- Half of a ring that turns eight claws by 11.25° to lock a head on a vessel's flange. It goes on from the side, as the claws reach behind the flange.
- Radii from the axis, angles from the split, heights from the sealing face toward the head, mm.
- Four claws, 100 wide, at 22.5, 67.5, 112.5 and 157.5°; backs at 945, with their upright corners bevelled 12, tops at +95. Each is a C that closes the clamping force in itself. A cover lies on them and on the ring.
- Shoes at 45 and 135°: backs at 886.5, height -28.6, pins 20 x 22.
- Rollers, 64 x 13, at 0 and 90°: centres 915 out and 70 aside, height -14 to -1, pins 16 x 80.
- Cylinder arm at 45°: foot 220 x 110 at 962, height +20; 12.2 kN.
- Head lugs of radius 895, 150 wide, pass through the open ring at 33.75, 78.75, 123.75 and 168.75°.
- The vessel's flange lies inside: radius 885, height -55 to 0. The rollers run on its rim, and the shoes in a track there, 26.2 wide.
- Outside the vessel, dry. 24 a year.

As the claws keep the clamping force to themselves, the ring only places and turns them. Painted S355 plate is enough, and 24 a year pay for no forging tools. Each half is flame-cut from plate, stress-relieved and milled.

The ring has 16 sides, with flats at 900 inside and 962 outside, and is 150 tall. The head's lugs pass with at least 5 to spare. An outer flat is 383 long, so the arm's foot lies flat on it. The split runs through the middle of a flat, where straps across the joint also lie flat; four M10 holes take them.

The claws' pockets are 100.4 wide and open inward, with 0.2 of play behind. The inside corners have a radius of 13, so a stout cutter can clear the full height.

Two pads reach in to 886.5 and back up the shoes. Slots 13.2 high hold the rollers, whose pins are pressed in from the foot. Forty M12 holes take the cover, and three M16 the arm.

CAD program (build123d, mm):

```python
"""Ring half."""

import math
from build123d import *

FLANGE_R, FLANGE_T = 885, 55
TRACK_W = 26.2
SIDES = 16
RING_IN = 900
RING_OUT = 962
FIRST_FLAT = 5
FLAT = 360 / SIDES
HEAD_T = 50
WEDGE_T = 15
JAW_T = 30
RING_T = 150
RING_TOP = HEAD_T + WEDGE_T + JAW_T
RING_FOOT = RING_TOP - RING_T
MID_SCREWS = ((912, -24), (912, 24))
CORNER_SCREWS = [(u, v) for u in (912, 946) for v in (-142, 142)]
CLAW_W = 100
CLAW_BACK_U = 945
CLAW_PLAY = 0.2
COVER_TAP_DEEP = 28
SPLIT_ANGLE, ARM_ANGLE = FIRST_FLAT + 2 * FLAT, FIRST_FLAT + 4 * FLAT
SHOE_FLATS = (2, 6)
SHOE_U = 886.5
SHOE_W = 24
SHOE_PIN = 20
SHOE_PIN_L = 22
SHOE_Z = (SHOE_W - TRACK_W - FLANGE_T) / 2  # toward the head a shoe has 2.2 of play in its track, and a claw's heel 0.2
ROLLER_FLATS = (0, 4)
ROLLER_D = 64
ROLLER_T = 13
ROLLER_V = 70
ROLLER_Z = -14
ROLLER_PLAY = 0.6  # the flange runs 20 K warmer than the ring, and grows 0.3
ROLLER_U = math.sqrt((FLANGE_R + ROLLER_D / 2 + ROLLER_PLAY) ** 2 - ROLLER_V**2)
ROLLER_PIN, ROLLER_PIN_L = 16, 80
SLOT, ROLLER_PIN_DEEP = (80, ROLLER_T + 0.2, 6), ROLLER_PIN_L + 4
CLAW_FLATS, POCKET_U, POCKET_W, POCKET_CORNER = (1, 3, 5, 7), CLAW_BACK_U + CLAW_PLAY, CLAW_W + 2 * CLAW_PLAY, 13
FISH_Z = 45
FISH_SCREWS = (-60, -25, 25, 60)
RAM_Z = 20
ARM_SCREWS = (-85, 0, 85)
PRESS = 0.03  # off the hole that takes a roller's pin


def polar(r, angle, v=0):
    """The point r along the ray at that angle, and v to its left."""
    c, s = math.cos(math.radians(angle)), math.sin(math.radians(angle))
    return r * c - v * s, r * s + v * c


def turn(angle):
    return Rot(0, 0, angle)


def radial(angle, h, u):
    """A place on a radial axis: z points outward, y up."""
    return turn(angle) * Pos(u, 0, h) * Location(Plane.YZ)


def pin(d, at, along, long):
    """The room of a round hole."""
    return Solid.make_cylinder(d / 2, long, Plane(at, z_dir=along))


def half_polygon():
    with BuildSketch() as half:
        RegularPolygon(RING_OUT, SIDES, major_radius=False, rotation=FLAT / 2)
        RegularPolygon(RING_IN, SIDES, major_radius=False, rotation=FLAT / 2, mode=Mode.SUBTRACT)
        Rectangle(3 * RING_OUT, 2 * RING_OUT, align=(Align.CENTER, Align.MIN), mode=Mode.INTERSECT)
    return half.sketch


def on_flats(pattern, step=1):
    """The places of a pattern of screws on every flat, or every second one, of a half ring."""
    return [p for k in range(0, SIDES // 2 + 1, step) for u, v in pattern if (p := polar(u, k * FLAT, v))[1] > 0]


def ring_blank():
    with BuildSketch() as blank:
        add(half_polygon())
        with Locations(*[turn(k * FLAT) * Pos(RING_IN + 1, 0) for k in SHOE_FLATS]):
            Trapezoid(80, RING_IN + 1 - SHOE_U, 30, rotation=90, align=(Align.CENTER, Align.MIN))  # pads of the slide shoes
        fillet(blank.vertices().filter_by(lambda v: v.Y > 1 and RING_IN < math.hypot(v.X, v.Y) < RING_OUT), POCKET_CORNER)
    return blank.sketch


RING_TAPS = [(12, (x, y, RING_TOP), (0, 0, -1), COVER_TAP_DEEP) for x, y in on_flats(CORNER_SCREWS) + on_flats(MID_SCREWS, 2)]
RING_TAPS += [(10, (side * RING_OUT, v, FISH_Z), (-side, 0, 0), 22) for side in (-1, 1) for v in FISH_SCREWS if v > 0]
RING_TAPS += [(16, (*polar(RING_OUT, ARM_ANGLE - SPLIT_ANGLE, v), RAM_Z), (*polar(-1, ARM_ANGLE - SPLIT_ANGLE), 0), 36) for v in ARM_SCREWS]
SHOE_SEATS = [(SHOE_PIN, (*polar(SHOE_U, k * FLAT), SHOE_Z), (*polar(1, k * FLAT), 0), SHOE_PIN_L + 4) for k in SHOE_FLATS]

with BuildPart() as ring:
    with BuildSketch(Plane.XY.offset(RING_FOOT)):
        add(ring_blank())
        with Locations(*[turn(k * FLAT) * Pos(POCKET_U, 0) for k in CLAW_FLATS]):
            RectangleRounded(80, POCKET_W, POCKET_CORNER, align=(Align.MAX, Align.CENTER), mode=Mode.SUBTRACT)  # claw pockets
    extrude(amount=RING_T)
    with BuildSketch(*[Plane(radial(k * FLAT, ROLLER_Z + ROLLER_T / 2, RING_OUT)) for k in ROLLER_FLATS]):  # roller slots
        with Locations((ROLLER_V, 0)):
            RectangleRounded(*SLOT)
    extrude(amount=RING_IN - RING_OUT, mode=Mode.SUBTRACT)
    add([pin(ROLLER_PIN - PRESS, (*polar(ROLLER_U, k * FLAT, ROLLER_V), RING_FOOT), (0, 0, 1), ROLLER_PIN_DEEP) for k in ROLLER_FLATS], mode=Mode.SUBTRACT)
    add([pin(*tap) for tap in RING_TAPS + SHOE_SEATS], mode=Mode.SUBTRACT)

result = ring.part
```
